A search drone's cooling gas runs through a thin copper tube, clamped at one end only. This part steadies the tube near its free end.

- Tube: 3 mm outside, 1 mm inside, free length about 112 mm, measured along the tube.
- The tube's axis lies level, 3 mm below the flat underside of the deck. A window in the deck leaves one corner of the part, about 4 of its 32 mm², without a seat.
- Fine jets stand out of the tube 90 and 108 mm from its clamped end; the part goes between them.
- The deck is lowered onto the tube from above, with the part already on it, and is lifted off again for service.
- The rotors have two blades each, and turn at 8,400 rpm in hover and up to 12,200 rpm. The tube must not resonate with them.
- The bay may reach 60 °C, and the tube turns very cold when gas flows.
- 50 a year.

Clamped at one end, the tube rings at 0.56 × √(EI / mL⁴) = 0.56 × √(0.459 / (0.0563 × 0.112⁴)), about 130 Hz. Hover is 8,400 / 60 = 140 Hz, so it would shake in every flight. Held again about 104 mm along, its first frequency would be some 650 Hz on a rigid rest. Rubber gives less, and two blades push twice a turn: at 280 Hz in hover and up to 407 Hz. Common rubber of 60 Shore A would hold the tube sideways with some 10 N/mm, for about 380 Hz, which the blades reach at 11,400 rpm. Rubber of 80 Shore A gives some 25 N/mm and about 490 Hz, which is clear of them.

EPDM rubber grips without scratching, damps, and stays flexible in the cold. The part is a block with a right-angled V, cut from 4 mm sheet of 80 Shore A, 8 mm wide and 4 mm high, bonded under the deck.

The V opens downward. It is 6.2 mm wide at the bottom, to find the tube as the deck comes down, and its two faces centre the tube. Nothing closes it below: the tube's own spring presses it into the V, so that it can't rattle.

A keyhole that snaps round the tube would need no such spring, but the deck alone can't push it on or pull it off without harm. To pass the tube through a neck of 2.2 mm, each lip must give 0.4 mm, which takes about 3 N a side, and with dry rubber's friction some 6 N in all. Soldering leaves the copper soft, and at about 60 MPa it bends for good: 60 × 3.93 / (1.5 × 104) = 1.5 N at the part. 
So before the deck first goes on, the tube is bent up by hand until it stands about 1 mm too high at the part. The deck presses it level, and it pushes back with 3 × 0.459 / 0.104³ = 1,220 N/m, or 1.2 N for that 1 mm, which is less than the 1.5 N. A tube that stands higher still only bends back a little, and keeps its push.

The part carries some 2.7 g of the tube, and at full throttle the rubber's spring multiplies the shaking by 1 / (1 − (407 / 490)²) = 3.2. The tube stays seated up to 1.2 / (0.0027 × 3.2) = 140 m/s², or 14 times gravity, where a small drone's frame shakes by a few. For service the deck lifts off freely. If the tube then stands less than 1 mm high, it is bent up again.

The model, in build123d:

```python
"""Tube rest. A rubber V under the deck that keeps the spray tube from ringing at the rotors' speed; its origin is the tube's axis, its y points up to the deck, and its z runs along the tube"""

from build123d import *

PLATE_CF = 2
FRAME_Z = 10
POST_H = 22
GALLERY_AT = (22, 64, 31)
SPRAY_D = 3
REST_SIZE = (8, 4, 4)
FRAME_TOP = FRAME_Z + PLATE_CF
DECK_Z = FRAME_TOP + POST_H

width, height, thick = REST_SIZE
top = DECK_Z - GALLERY_AT[2]
low, peak = top - height, SPRAY_D / 2**0.5  # a right-angled V that touches the level tube on both sides; the tube is bent up 1 mm beforehand, and its spring keeps it in
with BuildPart() as rest:
    with BuildSketch():
        with Locations((0, top - height / 2)):
            Rectangle(width, height)
        Polygon((0, peak), (low - peak, low), (peak - low, low), align=None, mode=Mode.SUBTRACT)
    extrude(amount=thick)

result = rest.part
```
